A vehicle's cargo box stands on two rails on the chassis deck, so that other bodies can be mounted later. Needed: 400 rails a year, two per vehicle. Positions are along the rail from its middle.

- The space between deck and box floor is 40 high
- Fixing points to the deck, M6: ±261 and ±409, where the frame gives support
- Fixing points to the box, M8: ±240 and ±400; a later body may need others
- Deck and box floor both have 10.5 mm locating holes at ±470, on the rail's centre line; the box must find its place when lowered
- With all goods on one side, a rail carries 2.2 kN, at worst in the middle
- Damp, and crumbs of dirt under the floor

Fixings that may move later call for slots, not holes. I take a standard 40 × 40 profile in 6063-T6 with an 8 mm slot in each face: nuts slide in the lower slot for the deck and in the upper one for the box. Its height fills the gap exactly, and no die has to be paid for.

Between the inner supports, 522 mm apart, 2.2 kN in the middle gives 2,200 × 522 / 4 = 287 N m. The section has about 4.8 cm³, so the stress is 60 MPa and the sag about 1 mm.

The rail is sawn to 1,000 mm, which leaves 30 mm beyond the locating points. At ±470 a 10 mm hole is reamed right through from top to bottom, for a dowel that stands out on both sides and finds deck and box alike. The holes lie outside the outermost supports, where the bending is small. The rail is anodised.

The model, in CadQuery:

```python
"""Payload rail. z runs along it, y up; the origin is the middle of its length and of its section."""

import cadquery as cq

PAYLOAD_L = 1000
PROFILE = 40
RAIL_DOWEL = 10
RAIL_DOWEL_Y = 470
SLOT_W, SLOT_LIP, SLOT_ROOM, SLOT_DEEP = 8.2, 4.5, 20, 12.2  # slot 8 profile

face, throat, room = PROFILE / 2, SLOT_W / 2, SLOT_ROOM / 2
half = [(face, throat), (face - SLOT_LIP, throat), (face - SLOT_LIP, room), (face - SLOT_LIP - 3.5, room), (face - SLOT_DEEP, throat + 1.7)]

rail = cq.Workplane("XY").box(PROFILE, PROFILE, PAYLOAD_L).edges("|Z").fillet(4)

slot = (
    cq.Workplane("XY")
    .polyline([(x, -y) for x, y in half[::-1]] + half)
    .close()
    .extrude(PAYLOAD_L / 2, both=True)
)
for i in range(4):
    rail = rail.cut(slot.rotate((0, 0, 0), (0, 0, 1), 90 * i))

corners = (
    cq.Workplane("XY", origin=(0, 0, -PAYLOAD_L / 2))
    .rarray(2 * (face - 5.3), 2 * (face - 5.3), 2, 2)
    .rect(7, 7)
    .extrude(PAYLOAD_L)
    .edges("|Z")
    .fillet(2)
)
core = cq.Workplane("XY").circle(5.1).extrude(PAYLOAD_L / 2, both=True)  # core hole for M12
dowels = (
    cq.Workplane("XZ")
    .pushPoints([(0, -RAIL_DOWEL_Y), (0, RAIL_DOWEL_Y)])
    .circle(RAIL_DOWEL / 2)
    .extrude(PROFILE, both=True)
)

result = rail.cut(corners).cut(core).cut(dowels)
```
